This closes the top of an electrical cabinet slung under a cart deck. Viewed from the front, take the centre line, front edge and top rim as datum.

The cabinet is 680 wide and 622 deep, with 3 mm side walls. A 5 mm back plate stands right behind that depth, up to the rim. The top must finish flush with the rim. An upright seal frame stands 34 to 40 behind the front, its top 3 below the rim; you pass over it. Fixing is possible only from outside the side walls, by M5 screws 20 below the rim, at 85 and 565 behind the front.

You also hold three 6 mm pins that point down: the door's upper hinge pin, 318 right and 15 back; and two pins for a hook-on control panel, 21 and 271 left and 18 back. Door and panel weigh a few kilograms each.

Oil mist and drips must stay out. Build rate: 40 a year.

The top must seal, take side screws without access from inside, and position three pins. A folded S235 sheet, 3 thick, does this in one piece.

It is 673 wide, 1 less than the distance between the side walls, with 30 deep lips folded down along them. Holes of 6.4 in the lips take M5 clinch nuts at the four screw places, so the screws draw the walls against the lips. Sealant closes the joint.

The lips begin 41 behind the front, 1 past the seal frame, and run 580 to the rear, where the sheet ends 1 short of the back plate. Ahead of them the sheet continues flat over the frame. This tongue is 659 wide, which keeps it clear of the ends of the bends.

The lid needs this play to go in. At the full 674 between the walls, paint alone, at about 0.08 on each of four faces, would make it 0.3 too wide; at 673, about 0.7 of play is left after painting. Lips that filled the whole 582 between seal frame and back plate would jam in the same way. The sealant fills these gaps.

Three 6 mm holes in the tongue are reamed for pressed-in pins. Because all three are cut in the same flat area, folding does not change their spacing, and door and panel line up with each other.

CAD program (CadQuery, mm):

```python
"""Cabinet lid; x = 0 is the centre line, z = 0 the top rim, and the front edge is at y = -315."""

import cadquery as cq

SHEET = 3
SHEET_R = 3
CABINET_W = 680
CABINET_H = 300
CABINET_FRONT = -315
CABINET_BACK = 307
PANEL_X = -146
DOOR_X = 186
DOOR_W = 286
RETURN = 28
HINGE = (DOOR_X + DOOR_W / 2 - 11, CABINET_FRONT + 15)
CLINCH_HOLE = 6.4
FRAME_DEPTH = RETURN + 6
FRAME_T = 6
PANEL_SCREWS = [(PANEL_X + x, CABINET_FRONT + 18) for x in (-125, 125)]
LID_SCREW_YS = (-230, 250)
LID_SCREW_Z = CABINET_H - 20
LID_LIP = 30
LID_PLAY = 1  # across, and at each end of the lips, so that the painted lid goes in

width, peak = CABINET_W - 2 * SHEET - LID_PLAY, FRAME_DEPTH + FRAME_T + LID_PLAY
lip_from = CABINET_FRONT + peak
length = CABINET_BACK - LID_PLAY - lip_from

inside = (
    cq.Workplane("XY", origin=(0, lip_from, -LID_LIP))
    .box(width - 2 * SHEET, length, LID_LIP - SHEET, centered=(True, False, False))
    .edges("|Y and >Z")
    .fillet(SHEET_R)
)
front = cq.Workplane("XY", origin=(0, CABINET_FRONT, -SHEET)).box(
    width - 4 * SHEET - 2, peak, SHEET, centered=(True, False, False)
)

result = (
    cq.Workplane("XY", origin=(0, lip_from, -LID_LIP))
    .box(width, length, LID_LIP, centered=(True, False, False))
    .edges("|Y and >Z")
    .fillet(SHEET_R + SHEET)
    .cut(inside)
    .union(front)
    .copyWorkplane(cq.Workplane("XY"))
    .pushPoints([HINGE, *PANEL_SCREWS])
    .hole(6)
    .copyWorkplane(cq.Workplane("YZ", origin=(-CABINET_W / 2, 0, 0)))
    .pushPoints([(y, LID_SCREW_Z - CABINET_H) for y in LID_SCREW_YS])
    .circle(CLINCH_HOLE / 2)
    .extrude(CABINET_W, combine="cut")
)
```
